- Holds a 75 g action camera against a flat bracket in a gimbal, through vibration and hard landings. The camera is swapped with a hex key.
- Datum: centre of the camera's front face; x toward the lens, mm.
- Camera: 41 high, 21 deep, front edges rounded by 1.8.
- On the front, a display ends at x = −10 and the lens barrel begins at x = 5.5. Cover neither.
- Bracket: 1.9 thick, against the camera's back, with 2.2 holes at x = −1.2, 22.6 above and below the middle.
- M2 × 6 screws come from behind.
- The clamp is tilted with the camera, so it should be light.
- Dry outdoor use.
- 100 a year.

Only a strip 15.5 mm wide is free on the camera's front, so the clamp is a narrow stirrup: across the face and back along top and bottom. It is milled in profile from 6.35 mm aluminium 6061 plate, whose thickness becomes the strap's width. That leaves 3.5 mm to the lens.

The legs stand 41.2 mm apart, 0.2 mm more than the camera's height. They are 4 mm thick because each takes an M2 thread in its end, with 1 mm of metal on either side. The front has no thread and is only 1.6 mm thick.

The legs are 20.7 mm long, 0.3 mm short of the bracket. The screws therefore squeeze the camera before the metal meets.

An M2 × 6 screw enters 4.1 mm past the bracket. The thread is 5.5 mm deep, so the screw cannot bottom before it clamps.

The part in build123d (millimetres):

```python
"""Camera clamp. A stirrup round the camera. x runs across its legs, y from the camera's face toward the bracket; the legs stop short of it so that the screws squeeze. z is the brief's x, counted from the strap's edge at x = -4.375."""

from build123d import *

CAMERA = (59, 21, 41)
CLAMP_W = 6.35
CLAMP_LEG = 4
CLAMP_FRONT = 1.6
CLAMP_GAP = 0.3
CLAMP_THREAD = 5.5  # M2
CLAMP_INSIDE = CAMERA[2] + 0.2
CLAMP_PITCH = CLAMP_INSIDE + CLAMP_LEG


def rounded_outline(corners):
    """A face through corners (x, y, radius)."""
    with BuildSketch() as sketch:
        with BuildLine():
            FilletPolyline([c[:2] for c in corners], radius=[c[2] for c in corners], close=True)
        make_face()
    face = sketch.sketch.face()
    return face if face.normal_at().Z > 0 else -face


def both_sides(half):
    return half + [(-x, y, r) for x, y, r in reversed(half)]


inside, outside, reach = CLAMP_INSIDE / 2, CLAMP_INSIDE / 2 + CLAMP_LEG, CAMERA[1] - CLAMP_GAP
with BuildPart() as clamp:
    with BuildSketch():
        add(rounded_outline(both_sides([(outside, -CLAMP_FRONT, 3), (outside, reach, 0), (inside, reach, 0), (inside, 0, 1.7)])))
    extrude(amount=CLAMP_W)
    for d, depth in ((2, CLAMP_THREAD), (1.6, CLAMP_THREAD + 1.5)):
        with BuildSketch(Plane.XZ.offset(-reach)):
            with Locations((-CLAMP_PITCH / 2, CLAMP_W / 2), (CLAMP_PITCH / 2, CLAMP_W / 2)):
                Circle(d / 2)
        extrude(amount=depth, mode=Mode.SUBTRACT)

result = clamp.part
```
